Two plastic trays of sorted parts sit side by side on this plate while a robot fills them, and an operator lifts them off by hand. Each tray is 136 mm wide, 250 mm long and 15 mm high; their centres are 70 mm either side of the plate's centre. A tray drops over two 6 mm pins, 182 mm apart along its length, by recesses only 6 mm deep. Four posts with M6 threads carry the plate at (±126, ±93) mm, and nothing may stand up under the trays except the pins. A hand may press down with 100 N. A camera works nearby, so bright reflections are unwelcome. One hundred plates a year.

The trays need a flat seat, exact pin positions and free ends to grip. The plate is 276 mm wide, just as wide as both trays with their 4 mm gap, but only 210 mm long. Each tray therefore overhangs 20 mm at both ends, where fingers get under it.

I laser-cut it from 10 mm 6061-T6. Over the 252 mm between posts, a 100 N press in the middle bends it about 0.03 mm. The thickness also sinks the countersunk M6 heads and gives the pins a long hold.

Four holes, 140 × 182 mm apart, are reamed to 5.98 mm right through for pressed pins. Countersinks and reamed holes are made in one jig, so trays fit every plate. Black anodising keeps glare from the camera. Corners are rounded 6 mm. The laser leaves sharp edges at top and bottom of the outline, just where fingers reach under the trays, so both are chamfered 0.5 mm all round before anodising.

CAD program (CadQuery, mm):

```python
"""Nest plate."""

import cadquery as cq

DECK_T = 10
NEST = (276, 210)
NEST_POSTS = (252, 186)
SORT_TRAY_X = 70
SORT_PINS = 182
CLEAR = {3: 3.4, 4: 4.5, 5: 5.5, 6: 6.6, 8: 9, 10: 11}  # ISO 273 medium
EDGE_CHAMFER = 0.5  # on the outline, where fingers reach under the trays


def tight(d):
    """The reamed hole into which a dowel is pressed."""
    return round(d - (0.02 if d <= 6 else 0.03), 2)


NEST_PINS = (2 * SORT_TRAY_X, SORT_PINS)

plate = (
    cq.Workplane("XY")
    .box(NEST[0], NEST[1], DECK_T, centered=(True, True, False))
    .edges("|Z")
    .fillet(6)
    .faces("<Z or >Z")
    .edges()
    .chamfer(EDGE_CHAMFER)
)

# Seats for ISO 10642 screws
plate = (
    plate.faces(">Z")
    .workplane()
    .rarray(NEST_POSTS[0], NEST_POSTS[1], 2, 2)
    .cskHole(CLEAR[6], 2.24 * 6, 90)
)

plate = (
    plate.faces(">Z")
    .workplane()
    .rarray(NEST_PINS[0], NEST_PINS[1], 2, 2)
    .hole(tight(6))
)

result = plate
```
